- Outer wall of a wheel bay on a motorised machinery skate; it supports the outer ends of two fixed wheel axles.
- Datum: the floor, and the middle of the bay's length.
- Axles: 80.4 mm to each side of the middle, 62.5 mm high. Their ground heads are 48 mm across, slide in from outside and end 2 mm short of the outer face.
- End walls: inner faces 178 mm either side of the middle, from 30 to 130 mm high. A sheet cover lies on top at 130 mm.
- Tubes for the carrying handles are welded to the outer face.
- Worst load, in a turn on the spot with the payload centred: 24 kN upward at one axle and 6 kN at the other. Thrust along the axles is taken elsewhere.
- People grip and brush against it.
- Yearly need: 600.

With no thrust to take, this can be a plain plate that works as a beam between the end walls. The end nearer the 24 kN axle reacts with 19.1 kN, and over 97.6 mm that makes 1.86 kN·m at the bore. The 48 mm bore sits low in the section of 12 × 100 mm and leaves 8.5 mm under it, so the lower edge sees about 225 MPa. S355 leaves a factor of 1.6.

The axle head bears on 10 mm of the thickness, so the pressure is 24,000 / (48 × 10) = 50 MPa.

The outline is laser-cut, 356 × 100 mm, to stand between the end walls. The bores wait until all welding is done, the handle tubes' too, because those seams would distort finished seats. They are cut from outside, with a 0.5 mm lead-in for the axle. The outline's edges are brushed to a 0.2 mm break for hands.

CAD program (CadQuery, mm):

```python
"""Side plate, drawn lying on its inner face: x runs along the bay from its middle, y is the height above the floor, and the outer face is at z = 12."""

import math
import cadquery as cq

SIDES = (1, -1)
LEAD_IN = 0.5
BRUSH_BREAK = 0.2  # brushed, on both faces of the large laser blanks
HALF_L = 188
WALL_BOTTOM = 30
WALL_TOP = 130
WALL_H = WALL_TOP - WALL_BOTTOM
WALL_T = 12  # thickness of this plate
END_T = 10  # front and rear wall
INSIDE_L = HALF_L - END_T
WHEEL_D = 125
AXLE_Z = WHEEL_D / 2
AXLE_HEAD_D = 48  # the axle's outer end, which sits in this plate
MODULE = 3
PINION_TEETH, WHEEL_TEETH = 23, 31
PINION_Z = 72
GEAR_CENTRES = MODULE * (PINION_TEETH + WHEEL_TEETH) / 2
PINION_RISE = math.degrees(math.asin((PINION_Z - AXLE_Z) / GEAR_CENTRES))
AXLE_Y = GEAR_CENTRES * math.cos(math.radians(PINION_RISE))

brushed = True

plate = (
    cq.Workplane("XY")
    .center(0, WALL_BOTTOM + WALL_H / 2)
    .rect(2 * INSIDE_L, WALL_H)
    .extrude(WALL_T)
    .faces(">Z")
    .workplane(origin=(0, 0, WALL_T))
    .pushPoints([(s * AXLE_Y, AXLE_Z) for s in SIDES])
    .hole(AXLE_HEAD_D)
)
plate = plate.faces(">Z").edges("%CIRCLE").chamfer(LEAD_IN)
if brushed:
    plate = plate.faces("|Z").edges("%LINE").chamfer(BRUSH_BREAK)

result = plate
```
